The moving stem of a vacuum interrupter slides 12 mm at about 1 m/s, for 25,000 operations, and mustn't twist its bellows by 1° or more. Design the bush that guides it, outside the vacuum; 6,000 a year.

Zero is the seat in the collar, positive outward.

- Stem: 39.9 mm across, with two flats 35.94 mm apart, warm from 1,250 A. With the contacts shut, the flats end in shoulders at -52.5 mm. These must meet the bush after 16.5 mm of outward travel.
- Collar: 45 mm bore with a 1 mm chamfer at zero; recess 67 mm wide and 6 mm deep. Two opposite keyways, 4 mm wide and 3 mm deep, reach 32 mm from the axis, parallel to the stem's flats.
- Four M3 holes on a 58 mm circle, at 45° to the keyways; heads are 1.65 mm high and stay inside the recess.
- Bellows: 48 mm bore, from -8 mm inward. Air must get in and out of it.

Twist sets the bore. Glass-filled PPS stands the stem's warmth and slides on copper. Moulding gives flange, keys and sleeve at once, but its draft would spoil the fit, so the bore is milled parallel afterwards.

The sleeve reaches to -36 mm, exactly where the stem's shoulders should stop. With the 3.5 mm flange the stem bears on 39.5 mm. Outside, the sleeve starts at 44.9 mm and tapers by 0.6°, clear of the bellows.

The bore is 40 mm on the rounds and 36 mm between flats. Two keys, 3.94 mm wide and 2.5 mm high, pass the torque to the collar at 30 mm from the axis. Twist each way is 0.03/8.5 + 0.03/30 rad, about 0.3°.

Shallow reliefs in the bore's four corners let the bellows breathe. The 66 mm flange has four 3.4 mm holes, and its screw heads stay 0.85 mm inside the recess. A 0.8 mm fillet at the sleeve's root fits within the collar's chamfer.

CAD program (build123d, mm):

```python
"""Guide. Bears on the stem's flats all along its bore, and passes their torque to the collar by two keys."""

from build123d import *

DRAFT = 0.6  # degrees on the mouldings
MOVING_D = 40
MOVING_FLATS = 36
COLLAR_BORE = 45
GUIDE_D, GUIDE_FLANGE, GUIDE_L, GUIDE_R = 66, 3.5, 36, 0.8
GUIDE_PLAY, KEY_PLAY = 0.1, 0.06  # on the rounds; on the flats and keys
RELIEF_W, RELIEF_R = 29, 6  # the bore's corners, through which the bellows breathes
KEY_W = 4
KEY_H = 2.5
KEY_SPAN = 60
SCREWS = 4
SCREW_CIRCLE = 58
SCREW_HOLE = 3.4
SCREW_PLACES = PolarLocations(SCREW_CIRCLE / 2, SCREWS, 45).locations
ON_BASE = (Align.CENTER, Align.CENTER, Align.MIN)
HANGING = (Align.CENTER, Align.CENTER, Align.MAX)

with BuildPart() as guide:
    Cylinder(GUIDE_D / 2, GUIDE_FLANGE, align=ON_BASE)
    with BuildSketch():  # sleeve
        Circle((COLLAR_BORE - GUIDE_PLAY) / 2)
    extrude(amount=-GUIDE_L, taper=DRAFT)
    fillet(guide.edges().sort_by_distance((COLLAR_BORE / 2, 0, 0))[0], GUIDE_R)
    Box(KEY_SPAN, KEY_W - KEY_PLAY, KEY_H, align=HANGING)
    with BuildSketch():  # bore
        Circle(MOVING_D / 2)
        Rectangle(GUIDE_D, MOVING_FLATS, mode=Mode.INTERSECT)
        RectangleRounded(RELIEF_W, MOVING_FLATS, RELIEF_R)
    extrude(amount=GUIDE_L, both=True, mode=Mode.SUBTRACT)
    with Locations(*SCREW_PLACES):
        Hole(SCREW_HOLE / 2)

result = guide.part
```
